A robot's shoulder turns ±170° on its base, and a pin under it must meet a padded stop about 1° later each way. The pin sits 60 mm from the axis in a blind socket of 16 mm H7, 23 mm deep, in an aluminium casting that yields at 160 MPa. From the socket's mouth downward, the pad starts at 1 mm, the steel nose inside it at 2.5 mm, and the base's deck lies at 10.5 mm. The pad is 9 mm wide. The drive presses with 96 N m; in a crash the steel nose shears at about 10.5 kN, and the pin must outlast it. 3,000 a year, exposed to coolant.

The angle fixes the nose. Pin and pad touch when half of each, 5 + 4.5 mm, lies between their centres: at 60 mm that is 9.1°, so a 10 mm nose touches at 170.9°. Carrying the 16 mm socket size straight down would touch at 168°, inside the working range.

The nose is 9.7 mm long and clears the deck by 0.8 mm. Contact lies about 6 mm below the mouth. At 10.5 kN a 10 mm section sees about 650 MPa at its surface, and would yield right through only in a steel weaker than about 385 MPa. Quenched and tempered 42CrMo4 yields at 750 MPa or more in this size, so it bears both.

The socket is the tighter case. With a 16 mm shank, 23 mm deep, the pressure at its mouth comes to 160 to 170 MPa, slightly over the casting's limit, so the mouth may yield a little and is inspected after a crash. A shorter shank would make this worse, so it fills the whole socket, pressed home with 0.04 mm of interference. A plain round shank would give the air in the blind socket no way out: air and any press oil would be squeezed to hundreds of bar under the pin, and could push it back or crack the casting. So a flat 0.4 mm deep runs along the whole shank, turned toward the robot's axis, where the stop does not load it. It is deeper than the 0.3 mm bevel at the socket's mouth, so it comes out in the face of the step; sealant closes the flat's mouth against coolant after pressing. The step to the nose has a 0.8 mm bevel instead of a sharp corner. The pin is turned from bar, its flat is milled, and it is painted on its nose and the face of the step, which coolant reaches, but not on the shank's round side, as paint there would spoil the press fit.

The part in FreeCAD (millimetres):

```python
"""Stop pin, nose down: z = 0 is the nose's free end, and the socket's mouth lies at z = 9.7.
SHOULDER_FLOOR (that mouth) and PIN_END are heights above the robot's foot."""

import math
import FreeCAD as App
import Part
from FreeCAD import Vector

LEAD_IN = 0.5
PRESS = 0.04  # interference, on the shaft
SHOULDER_FLOOR = 165.5
PIN_D, PIN_END = 10, 155.8
STOP_PIN_SHANK = 16
STOP_PIN_GRIP = 23
AIR_FLAT = 0.4  # depth of the flat that lets air and press oil out of the blind socket; more than the 0.3 bevel on the shank's lower edge


def chamfered(corners):
    """A closed profile of (radius, z); a corner with a third number is broken by that much."""
    profile = []
    for k, (r, z, *size) in enumerate(corners):
        if not size:
            profile.append((r, z))
        for other in (corners[k - 1], corners[(k + 1) % len(corners)]) if size else ():
            share = size[0] / math.dist((r, z), other[:2])
            profile.append((r + share * (other[0] - r), z + share * (other[1] - z)))
    return profile


STOP_PIN_LENGTH = SHOULDER_FLOOR + STOP_PIN_GRIP - PIN_END


def stop_pin_profile():
    """The shank is pressed home to the floor of its socket."""
    nose, shank, step = PIN_D / 2, (STOP_PIN_SHANK + PRESS) / 2, SHOULDER_FLOOR - PIN_END
    return chamfered([(0, 0), (nose, 0, 0.3), (nose, step, 0.8), (shank, step, 0.3), (shank, STOP_PIN_LENGTH, LEAD_IN), (0, STOP_PIN_LENGTH)])


profile = [Vector(r, 0, z) for r, z in stop_pin_profile()]
piece = Part.Face(Part.makePolygon(profile + profile[:1])).revolve(Vector(0, 0, 0), Vector(0, 0, 1), 360)

# -x looks toward the robot's axis, where the stop does not load the shank; the nose is too slim to be touched
level = AIR_FLAT - (STOP_PIN_SHANK + PRESS) / 2
air_flat = Part.makeBox(5, 20, STOP_PIN_LENGTH + 2, Vector(level - 5, -10, -1))

result = piece.cut(air_flat)
Part.show(result)
```
